- Job: carry a sample stack in and out under a press by hand, without lifting off its guides.
- Datum: the deck is z = 0; x and y run from the nest's middle, y to the rear.
- Plastic pad below: top at z 16.5, 160 × 111 mm, centred at y 4. It holds the stack and takes the press load; it is screwed on at x ±71.5, y ±14. Its mouth is 133.36 × 91.08 mm.
- Guides: upright webs with outer faces at x ±125. Their lips turn outward to x ±129.4, undersides at z 8.3.
- Steering strips under the tray: screws at x ±118.65, y −36 and 44.
- Stops: 12 mm across, 9.2 mm high, at x ±113. With the tray home, their centres are at y 68 and −208; travel is 145 mm.
- A sensor at x −48, z 10 must see the tray's rear.
- Press posts: inner faces at x ±141.
- Solvent drips.
- 150 a year.

The pad carries the press load, so the tray can be thin: 1.2 mm of 304, which stands up to the solvents and is polished for wiping.

The sides fold down 11.5 mm and then turn in under the guides' lips, overlapping them by 3.6 mm. With 0.9 mm of height between them, the tray slides freely but can't be lifted off. It is 262 mm wide, 10 mm clear of each post.

Aprons fold down 12 mm at front and rear, to z 5.7. They overlap the stops by 3.5 mm in height and end the travel. The rear one also passes in front of the sensor. With 145 mm of travel between the stops, the tray comes out 119 mm deep. The front bend has a 4 mm inner radius, kind to the hand that pulls it.

The opening matches the pad's mouth, so a plate drops in without catching an edge. Laser cutting and six bends on a brake make the part.

The part in build123d (millimetres):

```python
"""Tray. z = 0 is its top, the origin the middle of the nest."""

from build123d import *

STEEL_T = 1.2
CORNER_R = 2
TRAY_HALF, TRAY_FRONT, TRAY_REAR, TRAY_NOSE_R = 131, -57, 62, 4
TRAY_SKIRT, TRAY_APRON, APRON_HALF = 11.5, 12, 118
SLIDER, SLIDER_Y = (160, 111, 16.5), 4  # pad round and under the nest
GUIDE_WEB = 125
GUIDE_PLAY = 0.8
STRIP, STRIP_PLAY, STRIP_SPAN = (10, SLIDER[1], 13), 0.15, 80  # plastic strips that steer the tray between the guides' webs, and their screws
STRIP_X = GUIDE_WEB - STEEL_T - STRIP_PLAY - STRIP[0] / 2
FOOTPRINT, NEST_PLAY = (127.76, 85.48), 0.3  # ANSI/SLAS 1 microplate footprint
NEST_R = 2
NEST_LEAD = 2.5
NEST_SCREWS = [(x, y) for x in (-71.5, 71.5) for y in (-14, 14)]
THREADS = {"M3": (3, 0.5, 2.5, 3.4), "M4": (4, 0.7, 3.3, 4.5), "M5": (5, 0.8, 4.2, 5.5), "M6": (6, 1, 5, 6.6), "M8x1": (8, 1, 7, 9), "1/4-20": (6.35, 1.27, 5.1, 6.8), "G1/8": (9.728, 0.907, 8.8, 10)}
SIDES = (1, -1)


def bent(corners, t, radii):
    """Section of a bent sheet that lies to the left of the line through corners, with these inner radii."""
    line = [Vector(*p) for p in corners]
    ways = [(b - a).normalized() for a, b in zip(line, line[1:])]
    left = [Vector(-w.Y, w.X) for w in ways]
    other = [line[0] + left[0] * t, *(p + (a + b) * (t / (1 + a.dot(b))) for p, a, b in zip(line[1:], left, left[1:])), line[-1] + left[-1] * t]
    face = Face(Wire.make_polygon(line + other[::-1]))
    for k, r in enumerate(radii, 1):
        inner, outer = (other[k], line[k]) if ways[k - 1].cross(ways[k]).Z > 0 else (line[k], other[k])
        for point, radius in ((inner, r), (outer, r + t)):
            face = face.fillet_2d(radius, [face.vertices().sort_by_distance(point)[0]])
    return face


STRIP_SCREWS = [(s * STRIP_X, SLIDER_Y + t * STRIP_SPAN / 2) for s in SIDES for t in SIDES]


def nest(beyond=0):
    """The microplate footprint with its play, and so much more on every side."""
    with BuildSketch() as outline:
        RectangleRounded(*(size + 2 * (NEST_PLAY + beyond) for size in FOOTPRINT), NEST_R + beyond)
    return outline.sketch


t, lip = STEEL_T, GUIDE_WEB + GUIDE_PLAY
start, end = TRAY_FRONT + TRAY_NOSE_R + t, TRAY_REAR - 2 * t
skirt = [(lip, -TRAY_SKIRT), (TRAY_HALF, -TRAY_SKIRT), (TRAY_HALF, 0)]
with BuildPart() as part:
    extrude(Plane.XZ.offset(-start) * bent(skirt + [(-x, z) for x, z in skirt[::-1]], t, [t] * 4), end - start, dir=(0, 1, 0))
    extrude(Plane.YZ * bent([(TRAY_REAR, -TRAY_APRON), (TRAY_REAR, 0), (TRAY_FRONT, 0), (TRAY_FRONT, -TRAY_APRON)], t, [t, TRAY_NOSE_R]), APRON_HALF, both=True)
    fillet(part.edges().filter_by(Axis.Y).group_by(Axis.Z)[0], CORNER_R)
    extrude(nest(NEST_LEAD), -t, mode=Mode.SUBTRACT)
    with Locations(NEST_SCREWS + STRIP_SCREWS):
        Hole(THREADS["M3"][0] / 2 + 0.1)

result = part.part
```
